Design the seat that carries the slewing ring of a rock breaker arm. Datum: the ring's axis.

- Below: a welded steel drum, 510 mm outside, 25 mm wall.
- Above: the ring's fixed race. It centres on a 580 mm diameter and is held by 30 M16 screws on a 536 mm circle, which reach 28 mm below its underside.
- The turning race has bolts on a 660 mm circle, with heads beside the seat. A 44 mm socket must reach them from below.
- A rotary union passes up the middle; keep 400 mm clear.
- Load: overturning moment up to 96 kN m, from any side.
- The race must lie flat and centred although the drum is welded.
- 40 a year.

The worst screw pulls with 4 · 96/(30 · 0.536) = 24 kN, so the seat needs a full thread and a stiff, flat face. I cut a ring from 35 mm S355 plate, 612 mm outside and 450 mm inside, and weld it to the drum.

Only after welding is the top milled: a recess 580.2 mm across and 5 mm deep. Its floor is the flat seat, and its step centres the race with 0.2 mm of play. That leaves 30 mm of plate under the race, which takes the screws' 28 mm. The 30 M16 holes go right through; on the 536 mm circle they pass just outside the 510 mm drum.

The outside diameter comes from the socket. It reaches in to a radius of 330 − 22 = 308 mm, and the rim ends at 306. Four 7 mm holes in the rim are for holding it on the machine.

The model, in FreeCAD:

```python
"""Ring seat."""

import math
import FreeCAD as App
import Part
from FreeCAD import Vector

SEAT_D, SEAT_BORE, SEAT_PLATE = 612, 450, 35  # its rim leaves room for a socket of 44 on the outer ring's bolts
PILOT, PILOT_PLAY = 5, 0.2  # the seat is milled this deep after welding, and the step centres the ring
RING_INNER_CIRCLE = 536
RING_BOLTS = 30
RING_SPIGOT = 580
TOOLING_HOLE = 7  # to screw wide plates to the boring table


def way(angle):
    return Vector(math.cos(math.radians(angle)), math.sin(math.radians(angle)), 0)


def circle(d, count, start=0):
    return [way(start + 360 * k / count) * (d / 2) for k in range(count)]


def sized(points, d):
    return [(p, d) for p in points]


def disc(d, t, bore, holes):
    drillings = [rod(size, p, Vector(0, 0, 1), t) for p, size in [(Vector(0, 0, 0), bore)] + holes]
    return Part.makeCylinder(d / 2, t).cut(drillings)


def rod(d, at, along, length):
    """A plain cylinder from a point in a direction: a stub to add, or a drilling to take away."""
    return Part.makeCylinder(d / 2, length, at, along)


INNER_HOLES = circle(RING_INNER_CIRCLE, RING_BOLTS)
SEAT_PILOT_D = RING_SPIGOT + PILOT_PLAY
SEAT_TOOLING = circle((SEAT_D + RING_SPIGOT) / 2, 4, 45)

seat = disc(SEAT_D, SEAT_PLATE, SEAT_BORE, sized(INNER_HOLES, 16) + sized(SEAT_TOOLING, TOOLING_HOLE))
seat = seat.cut(rod(SEAT_PILOT_D, Vector(0, 0, SEAT_PLATE), Vector(0, 0, -1), PILOT))

result = seat.removeSplitter()
Part.show(result)
```
